- Outer ring of the lower magnetic bearing in a flywheel energy storage cabinet. It leads the axial coil's flux from one pole to the other and holds the poles apart.
- Heights count downward from the middle of the bearing's laminated stator.
- Below: a pole ring with its shoulder at +30.5 mm.
- Above: two half-ring poles. They slide in sideways on the ring's end until lips of 224 mm bore, 3 mm deep, stop on its outside. They must pass the brittle magnets, which end at -24.0 mm, with 0.3 to 0.5 mm of air.
- Outside: a carrier bore of 224 mm centres the ring. Inside: the coil's former, 193.7 mm across.
- Eight M6 tie bolts on a 209 mm circle pass through, the first at 22.5°.
- The poles face the rotor over a ring of 54 to 74 mm diameter.
- Load: bolt clamping, and up to 2.2 kN of lift (estimate).
- Vacuum. 300 a year.

The ring has to carry flux and clamping force in one piece, so it is mild steel, turned from thick-walled tube.

- **Length:** 54.9 mm, from +30.5 to -24.4. The upper end stands 0.4 mm proud of the magnets, so the half poles slide past them and the iron alone bears the tie bolts.
- **Wall:** 15 mm, set by the bolts. Their 6.6 mm holes leave 4.2 mm of steel on each side. Flux needs less: even 2 T over the pole face of 2,010 mm² gives only 2 x 2,010 / 9,560 = 0.42 T here.
- **Outside:** 223.95 mm, which slides into the carrier and under the half poles' lips with 0.05 mm of play.
- **Bore:** 194 mm, 0.3 mm over the former. The carrier does the centring, so this fit can be loose.
- **Edges:** 0.5 mm chamfers lead the ring into its bore.
- **Finish:** bare steel, since it doesn't rust in vacuum.

CAD program (build123d, mm):

```python
"""Back iron."""

import math
from build123d import *

CLEAR = {3: 3.4, 4: 4.5, 5: 5.5, 6: 6.6, 8: 9, 10: 11, 12: 13.5, 16: 17.5}
SLIP = 0.05
GAP = 0.5
TARGET_L = 36
THRUST_T = 12
THRUST = TARGET_L / 2 + THRUST_T
STACK_L = 32
BIAS = (18, 22, 8)
BIAS_FACE = STACK_L / 2 + BIAS[2]
IRON_FACE = BIAS_FACE + 0.4
POLE_D = 224
POLE_IN = THRUST + GAP
IRON_BORE = 194
TIE_BOLTS = (209, 8, 22.5)
ORIGIN = [(0, 0)]
UP = (Align.CENTER, Align.CENTER, Align.MIN)


def circle(d, n, start=0):
    turns = [math.radians(start + k * 360 / n) for k in range(n)]
    return [(d / 2 * math.cos(t), d / 2 * math.sin(t)) for t in turns]


def rod(d, z0, z1, at=ORIGIN, on=Location(), mode=Mode.ADD):
    with Locations(*[on * Pos(x, y, min(z0, z1)) for x, y in at]):
        Cylinder(d / 2, abs(z1 - z0), align=UP, mode=mode)


def bore(d, z0, z1, at=ORIGIN, on=Location()):
    rod(d, z0, z1, at, on, Mode.SUBTRACT)


def turned(*profile, on=Location(), mode=Mode.ADD):
    """A profile of (radius, z) revolved about z; a third number rounds that corner."""
    with BuildSketch(Plane(on * Plane.XZ.location), mode=Mode.PRIVATE) as section:
        Polygon(*[corner[:2] for corner in profile], align=None)
        for r, z, size in (corner for corner in profile if len(corner) > 2):
            fillet(section.vertices().sort_by_distance((r, z))[0], size)
    revolve(section.sketch, axis=Axis.Z.located(on), mode=mode)


def ring(outer, inner, z0, z1, edge=0, mode=Mode.ADD):
    a, b = inner / 2, outer / 2
    if edge:
        turned((a, z0 + edge), (a + edge, z0), (b - edge, z0), (b, z0 + edge), (b, z1 - edge), (b - edge, z1), (a + edge, z1), (a, z1 - edge), mode=mode)
    else:
        turned((a, z0), (b, z0), (b, z1), (a, z1), mode=mode)


with BuildPart() as iron:
    ring(POLE_D - SLIP, IRON_BORE, -IRON_FACE, POLE_IN, 0.5)
    bore(CLEAR[6], -IRON_FACE, POLE_IN, circle(*TIE_BOLTS))

result = iron.part
```
